This part forms the floor, tail and lower front of a field-marking robot's tub. Sizes in mm: x ahead of the rear axle, y left, z above ground.

1. Fill the space between side walls at y ±268, from x -116 to 447. Underside z 133; the front meets a deck at z 262.
2. Floor screws: M8 at (±38, ±222); M6 at (251/333, -250/-70) and (248, 0); M12 glands at (292, 180), (303, 225).
3. M4 equipment feet: (200/320, ±90), (200/265, -228/-156), (405, -257/-193), (168/264, 163/231), (343/427, 163), (353/417, 232), (403, -18/78).
4. Tail: M6 at y ±67, z 215/265, and y ±80, z 292/326; grommet for a 25 hole at y -228, z 180.
5. Cross walls at x 149 and y -126 make three bays. Each must drain, as must a tube at (122, 0).
6. Loads: 275 N of paint; 1.6 kN fore and aft on the M6 pair at y -250.
7. 100 a year, outdoors.

One strip folded into a trough gives tail, floor and front without a seam along the bottom, and the side walls are welded along its edges. I use 3.04 mm 5052-H32, which folds at a 4 mm inside radius and welds well. The 1.6 kN on two M6 screws presses on 2 x 6 x 3.04 mm of sheet, which is about 44 MPa.

All holes are laser cut in the flat. The twenty equipment feet get 5.4 mm holes for press-in M4 nuts, so each unit can be unscrewed from above without a spanner below. Seven 8 mm drains serve the bays and an eighth lies under the tube.

The tail's free upper edge would be a bare sheet edge at hand height, so I fold it 22 mm backward, which also stiffens it. That lip's tip and both rims of each drain get a 0.3 mm edge break by hand before welding, so that the powder coat holds there. Breaking the lower rims alone would leave the eight upper ones sharp, where the water runs in. The ends of the tail and its lip get the same break above z 311, where the side walls stop and the fenders stand 3 mm off, so that neither a weld nor a close cover protects them. The other edges are welded or covered.

The model, in CadQuery:

```python
"""Floor pan."""

import math
import cadquery as cq

SIDES = (-1, 1)  # right, left
SHEET = 3.04
BEND_R = 4
CLEAR = {3: 3.4, 4: 4.5, 5: 5.5, 6: 6.6, 8: 9, 10: 11, 12: 13.5}
CLINCH_HOLE = 5.4
EDGE_BREAK = 0.3  # floor pan and walls are too long to tumble: their cut edges are brushed by hand, 0.2 to 0.5, before welding
HALF = 271
TAIL = -116
INNER = HALF - SHEET
FLOOR = 133
RIM_LOW = 311  # the side walls end here beside the tail
TAIL_TOP = 344
TAIL_LIP = 22
FRONT_WALL = 447
DECK = 262
DRAIN_D, DRAINS = 8, [(-80, -228), (-80, 228), (360, -150), (165, -250), (420, -100), (420, 115), (320, 255)]  # tray, wet bay, power bay
GROMMET_HOLE = 25
TAIL_PORT = (-228, 180)
GLANDS = [(292, 180), (303, 225)]
GLAND_D = 12
WELL_X = 122
CARRIER_PITCH = 76
CARRIER_BOLT_Y = 222
SLIDE_X = 292
SADDLE_OUT = (250, 70)
SADDLE_PITCH = 82
HITCH_HALF = 45
HITCH_FOOT = 36
HITCH_BOLTS_Z = (215, 265)
HOOP_HALF = 65
HOOP_FOOT = 28
HOOP_BOLTS_Z = (292, 326)
BATTERY_X = 260
TIE_X = 248
EQUIPMENT = {
    "cradle": ((BATTERY_X, 0), [(x, y) for x in (-60, 60) for y in (-90, 90)]),
    "pump": ((255, -192), [(x, y) for x in (-55, 10) for y in (-36, 36)]),
    "valve": ((405, -225), [(0, -32), (0, 32)]),
    "right driver": ((216, 163), [(-48, 0), (48, 0)]),
    "left driver": ((216, 231), [(-48, 0), (48, 0)]),
    "slide driver": ((385, 163), [(-42, 0), (42, 0)]),
    "contactor": ((385, 232), [(-32, 0), (32, 0)]),
    "fuses": ((403, 30), [(0, -48), (0, 48)]),
}


def feet(table):
    return [(x + u, y + v) for (x, y), holes in table.values() for u, v in holes]


HITCH_BOLTS = [(side * (HITCH_HALF + HITCH_FOOT - 14), z) for side in SIDES for z in HITCH_BOLTS_Z]
HOOP_BOLTS = [(side * (HOOP_HALF + HOOP_FOOT - 13), z) for side in SIDES for z in HOOP_BOLTS_Z]
SADDLE_BOLTS = [(SLIDE_X + side * SADDLE_PITCH / 2, -out) for out in SADDLE_OUT for side in SIDES]
FOOT_BOLTS = [(x * CARRIER_PITCH / 2, side * CARRIER_BOLT_Y) for side in SIDES for x in SIDES]

# folded section, along the outside of the tray and back along the inside
inside, outside = BEND_R, BEND_R + SHEET
pan = (
    cq.Workplane("XZ")
    .moveTo(TAIL - TAIL_LIP, TAIL_TOP - SHEET)
    .hLineTo(TAIL - inside)
    .tangentArcPoint((inside, -inside))
    .vLineTo(FLOOR + outside)
    .tangentArcPoint((outside, -outside))
    .hLineTo(FRONT_WALL - outside)
    .tangentArcPoint((outside, outside))
    .vLineTo(DECK)
    .hLine(-SHEET)
    .vLineTo(FLOOR + outside)
    .tangentArcPoint((-inside, -inside))
    .hLineTo(TAIL + outside)
    .tangentArcPoint((-inside, inside))
    .vLineTo(TAIL_TOP - outside)
    .tangentArcPoint((-outside, outside))
    .hLineTo(TAIL - TAIL_LIP)
    .close()
    .extrude(INNER, both=True)
)

for places, d in (
    (feet(EQUIPMENT), CLINCH_HOLE),
    (FOOT_BOLTS, CLEAR[8]),
    (SADDLE_BOLTS, CLEAR[6]),
    ([(TIE_X, 0)], CLEAR[6]),
    (GLANDS, GLAND_D + 0.3),
    (DRAINS + [(WELL_X, 0)], DRAIN_D),
):
    pan = pan.cut(cq.Workplane("XY", origin=(0, 0, FLOOR)).pushPoints(places).circle(d / 2).extrude(SHEET))

for places, d in ((HITCH_BOLTS + HOOP_BOLTS, CLEAR[6]), ([TAIL_PORT], GROMMET_HOLE)):
    pan = pan.cut(cq.Workplane("YZ", origin=(TAIL, 0, 0)).pushPoints(places).circle(d / 2).extrude(SHEET))

# both rims of the drains, the tip of the tail's lip, and the ends of tail and lip above the side walls
pan = (
    pan.edges("%CIRCLE")
    .filter(lambda edge: math.isclose(edge.radius(), DRAIN_D / 2, rel_tol=1e-6) and edge.Length() > 2 * DRAIN_D)  # whole circles, not the bends
    .chamfer(EDGE_BREAK)
)

# broken apart from the rest, or the chamfer would run on along the welded edges
above_rim = cq.Workplane("XY", origin=(TAIL, 0, RIM_LOW)).box(100, 2 * HALF, 100, centered=(True, True, False))
top = (
    pan.intersect(above_rim)
    .edges()
    .filter(
        lambda edge: (abs(edge.Center().y) > INNER - 1 and edge.Center().z > RIM_LOW + 1)
        or edge.Center().x < TAIL - TAIL_LIP + 0.01
    )
    .chamfer(EDGE_BREAK)
)

result = pan.cut(above_rim).union(top)
```
